A welding torch must come back to the same place on a robot after every change, and this clamp holds its 48 mm barrel against a separate cap. The datum is the middle of the robot's tool flange (x toward the torch, z down, y to the left as one looks along x with the flange facing down, in mm): the barrel stands parallel to the flange's axis at x = 217, bare between a ring that ends at z = 172 and the collision sensor that starts at z = 224, with a 5 mm keyway facing the flange's axis at z = 198, and the cap closes on the outer side with four M5 screws on 62 × 30. The clamp is carried by a bracket 44 wide that ends at x = 180, whose flat side at y = −22 has M6 threads at (x 146, z 208) and (170, 196) and 6 mm dowels, which stand 10 mm out, at (148, 182) and (171, 215); the flange's drive can push the torch sideways with 200 N, and 300 clamps are made a year.

The bracket offers a side face and the torch stands in front of it, so the clamp is L-shaped: a 17 mm thick lap on the bracket's side, and a jaw across its front. It is milled from a block of 6061-T6, which is light at the end of the arm, and anodised.

At the lap's front screw the push gives 200 × 47 = 9.4 N m. With the holes taken off, 35 × 17 mm is left, and the stress is about 6 MPa.

Two dowels fix the position and the M6 screws only clamp. The dowel holes are reamed within 0.02 mm, so a spare clamp puts the torch back in place. A 5 mm pin in the jaw's back enters the barrel's keyway and sets the torch's angle.

The jaw ends 1 mm short of the barrel's middle. With a cap made the same way, a 2 mm gap stays open, and the screws grip the barrel. Seven millimetres of air separate the jaw from the bracket's front.

The height must still change. The barrel is bare for 224 − 172 = 52 mm and the clamp is drawn 52 mm high, so one milled to the usual ±0.3 mm can be too high to go between ring and sensor. Clamp and cap must be 51.5 mm high, with the 0.5 mm taken off the lower end; the ring then rests on the jaw's top and sets the torch's height.

CAD program (CadQuery, mm):

```python
"""Torch clamp. The origin is the middle of the tool flange's face; x and y are the brief's, but z points up, so the brief's z = 198 is -198 here."""

import cadquery as cq

CLEAR = {3: 3.4, 4: 4.5, 5: 5.5, 6: 6.6, 8: 9, 10: 11, 12: 13.5}
PIN_SUNK = 10
TORCH_X = 217
TORCH_D = 48
BRACKET_W = 44
CLAMP_TOP = -172
CLAMP_H = 52
CLAMP_X = 131
CLAMP_W = 78
CLAMP_GAP = 1
CLAMP_SCREWS = (62, 30)
CLAMP_BACK = 187
LAP_SCREWS = [(146, -208), (170, -196)]
LAP_PINS, LAP_PIN, TORCH_KEY = [(148, -182), (171, -215)], 6, 5  # two dowels locate the clamp, and a pin in its seat keys the torch
CLAMP_MID = CLAMP_TOP - CLAMP_H / 2

split_x, side, cheek = TORCH_X - CLAMP_GAP, CLAMP_W / 2, -BRACKET_W / 2

clamp = (
    cq.Workplane("XY", origin=(0, 0, CLAMP_TOP - CLAMP_H))
    .polyline([(CLAMP_X, -side), (split_x, -side), (split_x, side), (CLAMP_BACK, side), (CLAMP_BACK, cheek), (CLAMP_X, cheek)])
    .close()
    .extrude(CLAMP_H)
)
for x, y, radius in [(CLAMP_X, -side, 3), (CLAMP_BACK, side, 6), (CLAMP_BACK, cheek, 7)]:
    clamp = clamp.edges("|Z").edges(cq.selectors.NearestToPointSelector((x, y, CLAMP_MID))).fillet(radius)

torch = cq.Workplane("XY", origin=(TORCH_X, 0, CLAMP_TOP - CLAMP_H)).circle(TORCH_D / 2).extrude(CLAMP_H)
clamp = clamp.cut(torch)

# lap screws
clamp = (
    clamp.copyWorkplane(cq.Workplane("XZ", origin=(0, -side, 0)))
    .pushPoints(LAP_SCREWS)
    .cboreHole(CLEAR[6], 11, 7, depth=(CLAMP_W - BRACKET_W) / 2)
)

# dowel holes
clamp = (
    clamp.copyWorkplane(cq.Workplane("XZ", origin=(0, cheek, 0)))
    .pushPoints(LAP_PINS)
    .circle(LAP_PIN / 2)
    .cutBlind(PIN_SUNK + 1)
)

# key pin
clamp = (
    clamp.copyWorkplane(cq.Workplane("YZ", origin=(CLAMP_BACK, 0, CLAMP_MID)))
    .circle(TORCH_KEY / 2)
    .cutBlind(TORCH_X - TORCH_D / 2 + 0.5 - CLAMP_BACK)
)

# cap screws
clamp = (
    clamp.copyWorkplane(cq.Workplane("YZ", origin=(split_x, 0, CLAMP_MID)))
    .rarray(*CLAMP_SCREWS, 2, 2)
    .hole(5, 14)
)

result = clamp
```
